- Job: middle body of a 40 mm square servo motor; holds the stator core and passes its heat to a cooling pad on a flat side.
- Datum: front joint face z = 0, shaft axis; z runs rearward.
- Core: steel, 36.07 mm across, its rear end at z = 24; its front end stands out to z = -6 and centres the front shield. Behind it, a 34.8 mm insulator must pass through.
- Front shield: two M3 x 35 screws at (-17, 17) and (17, -17), heads at z = 30, 5 mm of grip in the shield.
- Brake housing: joint at z = 30; 37 mm socket, 1.6 mm deep; M2.5 screws reach 4 mm in, on radius 20.5 at 31, 121, 239 and 329°.
- Flange screws ahead, M4 on radius 23 at 45 and 225°, need room for 7 mm heads.
- Side x = -20: M2 cover screws at y = ±7.6, z = 25.9; M2 core screw at y = -4.6, z = 18.4; M3 earth screw at y = 5.8, z = 16.3; 10 mm socket stem at the rear edge.
- Load: 0.95 N m; 120 °C.
- 5,000 a year.

The heat path wants flat, parallel sides, so the body is sawn from a 6063-T6 extrusion, which needs no draft. Boring, spigot and holes follow.

The core's seat is bored to 36.00 mm, an interference of 0.07 mm. Heated to 150 °C, the bore opens by about 0.11 mm and drops over the core. At 120 °C aluminium has outgrown steel by 0.04 mm, and 0.03 mm of grip remains. Behind z = 24 the bore narrows to 35.4 mm. That leaves a 0.3 mm shoulder for the core and still passes the insulator.

Two opposite corners are cut back to 12.75 mm from the axes, which just clears the M4 heads. The other two stay full and carry the tie screws. A 36.97 mm spigot, 1.5 mm high, centres the brake housing.

The stem's notch is open to the rear, so the socket drops in with its board. The earth screw gets a 7 mm spot face, masked from the paint for bare contact. One tie hole has a 2.7 mm vent.

CAD program (FreeCAD, mm):

```python
"""Stator housing."""

import math

import FreeCAD as App
import Part
from FreeCAD import Vector

LEAD_IN = 0.3
HOUSING_PLAY = 0.03  # H7/g6: the shield on the core, and the brake housing on its spigot
PITCH = {2: 0.4, 2.5: 0.45, 3: 0.5, 4: 0.7, 5: 0.8}
DRILL_POINT = 140
FRAME, FRAME_R = 40, 2
RIB, RELIEF_R = 12.75, 3.5
RELIEVED, FULL = (45, 225), (135, 315)
HOUSING_X = 16.5  # joint between shield and stator housing
BRAKE_HOUSING_X = 46.5
NECK_X = 72.5
SPIGOT_D, SPIGOT_H = 37, 1.5
TIE = 17
TIE_HOLE = 3.3
TIE_AT = [(-TIE, TIE), (TIE, -TIE)]
REAR_SCREW_R, REAR_SCREW_ANGLES = 20.5, (31, 121, 239, 329)
REAR_SCREW_LENGTH = 30
VENT_X, VENT_D, VENT_MOUTH = 20.2, 2.7, 3.3
CORE_X, SHEET_T, SHEETS = 10.5, 0.5, 60
CORE_L = SHEETS * SHEET_T
CORE_D = 36
KEY_AT = (-2, -4.6)
HOUSING_REAR_BORE = 35.4
COVER_X = 36.9
COVER_SCREW_AT = [(5.5, 7.6), (5.5, -7.6)]
STEM_NOTCH_W = 10
EARTH_AT = (-4.1, 5.8)
EARTH_FACE_D = 7
EARTH_FACE_DEPTH = 0.1
X_AXIS, Z_AXIS = Vector(1, 0, 0), Vector(0, 0, 1)


def polar(radius, angle):
    return radius * math.cos(math.radians(angle)), radius * math.sin(math.radians(angle))


def ring_of(radius, angles):
    return [polar(radius, angle) for angle in angles]


def slope(angle):
    return math.tan(math.radians(angle))


def turned(points):
    """A closed (radius, z) outline, revolved about Z."""
    outline = Part.makePolygon([Vector(r, 0, z) for r, z in (*points, points[0])])
    return Part.Face(outline).revolve(Vector(0, 0, 0), Z_AXIS, 360)


def drilled(d, depth):
    """The room of a drilled blind hole that runs down from z = 0."""
    return turned([(0, 0), (d / 2, 0), (d / 2, -depth), (0, -depth - d / 2 / slope(DRILL_POINT / 2))])


def tap_depths(d, grip):
    """Depth of thread and of core hole for a screw that grips so far."""
    thread = round(grip + 1.6 * PITCH[d], 1)
    return thread, round(thread + 1.6 * PITCH[d] + 0.05, 1)


def tapped(d, grip):
    """The room of a tapped blind hole that runs down from z = 0."""
    thread, core = tap_depths(d, grip)
    hole = drilled(d - PITCH[d], core)
    return hole.fuse(Part.makeCylinder(d / 2, thread, Vector(0, 0, -thread))).removeSplitter()


def frame(length, relieved=()):
    """The square body, with tool room cut from the corners at those angles."""
    body = Part.makeBox(FRAME, FRAME, length, Vector(-FRAME / 2, -FRAME / 2, 0))
    for x, y in ring_of((RIB + FRAME / 2) * math.sqrt(2), relieved):
        body = body.cut(Part.makeBox(FRAME, FRAME, length, Vector(x - FRAME / 2, y - FRAME / 2, 0)))

    def reach(edge):
        return max(abs(edge.CenterOfMass.x), abs(edge.CenterOfMass.y))

    def upright(shape):
        return [e for e in shape.Edges if abs(e.CenterOfMass.z - length / 2) < 0.01]

    body = body.makeFillet(FRAME_R, [e for e in upright(body) if reach(e) > FRAME / 2 - 0.01])
    return body.makeFillet(RELIEF_R, [e for e in upright(body) if reach(e) < RIB + 0.01])


HOUSING_L = BRAKE_HOUSING_X - HOUSING_X
BRAKE_HOUSING_L = NECK_X - BRAKE_HOUSING_X
CORE_STOP = CORE_X + CORE_L - HOUSING_X
REAR_SCREW_AT = ring_of(REAR_SCREW_R, REAR_SCREW_ANGLES)
REAR_SCREW_GRIP = REAR_SCREW_LENGTH - BRAKE_HOUSING_L
*SIDE_HOLES, EARTH_HOLE = [(y, COVER_X + x - HOUSING_X) for x, y in (*COVER_SCREW_AT, KEY_AT, EARTH_AT)]  # Y and Z of the threads under the cover
CORNER_R = (FRAME / 2 - FRAME_R) * math.sqrt(2) + FRAME_R
VENT_DEPTH = CORNER_R - TIE * math.sqrt(2)

rear, spigot = HOUSING_L + SPIGOT_H, (SPIGOT_D - HOUSING_PLAY) / 2
side = -FRAME / 2

housing = frame(HOUSING_L, RELIEVED)
housing = housing.fuse(turned([
    (0, HOUSING_L), (spigot, HOUSING_L), (spigot, rear - LEAD_IN), (spigot - LEAD_IN, rear), (0, rear)])).removeSplitter()
housing = housing.cut(turned([  # shrink seat of the core and its shoulder
    (0, 0), (CORE_D / 2 + LEAD_IN, 0), (CORE_D / 2, 2 * LEAD_IN), (CORE_D / 2, CORE_STOP),
    (HOUSING_REAR_BORE / 2, CORE_STOP), (HOUSING_REAR_BORE / 2, rear), (0, rear)]))
for x, y in TIE_AT:
    housing = housing.cut(Part.makeCylinder(TIE_HOLE / 2, HOUSING_L, Vector(x, y, 0)))
for x, y in REAR_SCREW_AT:
    housing = housing.cut(tapped(2.5, REAR_SCREW_GRIP).translated(Vector(x, y, HOUSING_L)))

# notch for the power socket's stem, and threads under the cover
half = STEM_NOTCH_W / 2
notch_end = Part.Arc(Vector(side, -half, HOUSING_L), Vector(side, 0, HOUSING_L - half), Vector(side, half, HOUSING_L))
notch_sides = Part.makePolygon([
    Vector(side, half, HOUSING_L), Vector(side, half, HOUSING_L + FRAME / 4),
    Vector(side, -half, HOUSING_L + FRAME / 4), Vector(side, -half, HOUSING_L)])
notch = Part.Face(Part.Wire([notch_end.toShape(), *notch_sides.Edges]))
housing = housing.cut(notch.extrude(Vector(FRAME / 4, 0, 0)))
for y, z in SIDE_HOLES:
    housing = housing.cut(Part.makeCylinder(2 / 2, FRAME / 4, Vector(side, y, z), X_AXIS))
earth = Vector(side, *EARTH_HOLE)
housing = housing.cut(Part.makeCylinder(3 / 2, FRAME / 4, earth, X_AXIS))

# spot face of the earth lug, masked against paint
housing = housing.cut(Part.makeCylinder(EARTH_FACE_D / 2, EARTH_FACE_DEPTH, earth, X_AXIS))

# vent of the tie screw's passage
outward = Vector(*polar(1, FULL[0]), 0)
vent = Vector(*polar(CORNER_R, FULL[0]), VENT_X - HOUSING_X)
# the mouth's cone runs on past the corner
housing = housing.cut(Part.makeCone(0, VENT_MOUTH, VENT_MOUTH, vent - outward * (VENT_MOUTH / 2), outward))
vent_hole = drilled(VENT_D, VENT_DEPTH)
vent_hole.Placement = App.Placement(vent, App.Rotation(Z_AXIS, outward))
housing = housing.cut(vent_hole)

result = housing.removeSplitter()
Part.show(result)
```
